- Returns cold R134a vapour, and the oil it carries, from an accumulator to the compressor: about 1.9 g/s at 14 kg/m³. Design pressure 10.3 bar.
- Datum: the floor on which the machine stands, under the middle of the cabinet; x right, y rearward, z up, in mm.
- Accumulator outlet: mouth at (−49, 121, 91), facing down. Compressor stub: mouth at (−70, −52, 136), facing left. Both have a 6.45 bore, take 6 of tube and are torch-brazed.
- The compressor shakes on rubber mounts; the accumulator hangs from the tank.
- Foam lagging 6 thick covers the tube up to its last bend before the compressor, against condensation.
- Between the side panel's inside at x = −96.8 and the compressor's flank at x = −73 there is a free lane. A seam narrows it to x = −75.5 between z = 114 and 122, and another pipe occupies it up to z = 103.
- One per machine, 2,000 a year.

Lagged, this tube is 18.4 mm thick, and the lane beside the compressor is 23.8 mm wide at the stub's height. I put the long run at x = −87: the foam clears the panel by 0.6 mm and the compressor, which shakes, by 4.8 mm.

From the accumulator the tube drops to z = 68, which leaves 10 mm of straight tube under the joint for the torch. It then goes out to the side, up to the stub's height of 136 mm, forward beside the compressor and in. These legs lie in three directions and total about 309 mm, so they bend a little as the compressor shakes and spare the joints.

The tube is copper, 6.35 × 0.7 mm. Its bore of 4.95 mm gives 0.0019 / (14 × 19.2 × 10⁻⁶) = 7 m/s, which should sweep oil up the 68 mm rise. A much wider tube would let oil settle in the dip.

Four bends of 12.7 mm radius need only one die.

CAD program (OpenSCAD, mm):

```openscad
// Suction tube.

$fn = 96;

SIDES = [1, -1];
SOCKET = 6;  // depth of a brazed joint
COIL_LEG = [49, 48];
COIL_END_Z = 165;
PUMP_Y = 73;
COIL_LEGS = [for (s = SIDES) [s * COIL_LEG[0], PUMP_Y + COIL_LEG[1]]];
TUBE_PITCH = 25.4;
PIPE_D = 6.35;
PIPE_WALL = 0.7;
PIPE_R = TUBE_PITCH / 2;
POT_Y = 20;
STUB_X = 70;
STUB_Y = 72;
SUCTION_Z = 136;
DIP_Z = 68;
PIPE_X = 87;
ACCUMULATOR_L = 80;
ACCUMULATOR_Z = COIL_END_Z + SOCKET - ACCUMULATOR_L;
STUB_FRONT = POT_Y - STUB_Y;
SUCTION = [
    [COIL_LEGS[1][0], COIL_LEGS[1][1], ACCUMULATOR_Z + SOCKET],
    [COIL_LEGS[1][0], COIL_LEGS[1][1], DIP_Z],
    [-PIPE_X, COIL_LEGS[1][1], DIP_Z],
    [-PIPE_X, COIL_LEGS[1][1], SUCTION_Z],
    [-PIPE_X, STUB_FRONT, SUCTION_Z],
    [SOCKET - STUB_X, STUB_FRONT, SUCTION_Z]
];  // its bends take up the compressor's shaking
eps = 0.01;

function unit(v) = v / norm(v);

// A centre line through points of the cabinet, with its origin at the first.
function pipe_line(points) = [for (p = points) p - points[0]];

// A straight run from one point towards another, between two distances.
module run(a, b, from, to) {
    dir = unit(b - a);
    translate(a + dir * from)
        rotate([0, acos(dir[2]), atan2(dir[1], dir[0])])
            cylinder(d = PIPE_D, h = to - from);
}

// A rod along a line with square corners, each bent to a radius.
// Its two ends reach past the line by over.
module rod(points, radius, d, over = 0) {
    last = len(points) - 1;

    // straight runs
    for (i = [0 : last - 1]) {
        a = points[i];
        b = points[i + 1];
        dir = unit(b - a);
        from = i == 0 ? -over : radius - eps;
        to = norm(b - a) + (i == last - 1 ? over : eps - radius);
        translate(a + dir * from)
            rotate([0, acos(dir[2]), atan2(dir[1], dir[0])])
                cylinder(d = d, h = to - from);
    }

    // bends, drawn with the corner at the origin and its legs along x and y
    for (i = [1 : last - 1]) {
        c = points[i];
        u = unit(points[i - 1] - c);
        v = unit(points[i + 1] - c);
        w = cross(u, v);
        multmatrix([
            [u[0], v[0], w[0], c[0]],
            [u[1], v[1], w[1], c[1]],
            [u[2], v[2], w[2], c[2]],
            [0, 0, 0, 1]
        ])
            translate([radius, radius, 0])
                rotate([0, 0, 180])
                    rotate_extrude(angle = 90)
                        translate([radius, 0])
                            circle(d = d);
    }
}

// A tube along a centre line.
module tube(points, radius, d, wall) {
    difference() {
        rod(points, radius, d);
        rod(points, radius, d - 2 * wall, over = eps);
    }
}

tube(pipe_line(SUCTION), PIPE_R, PIPE_D, PIPE_WALL);
```
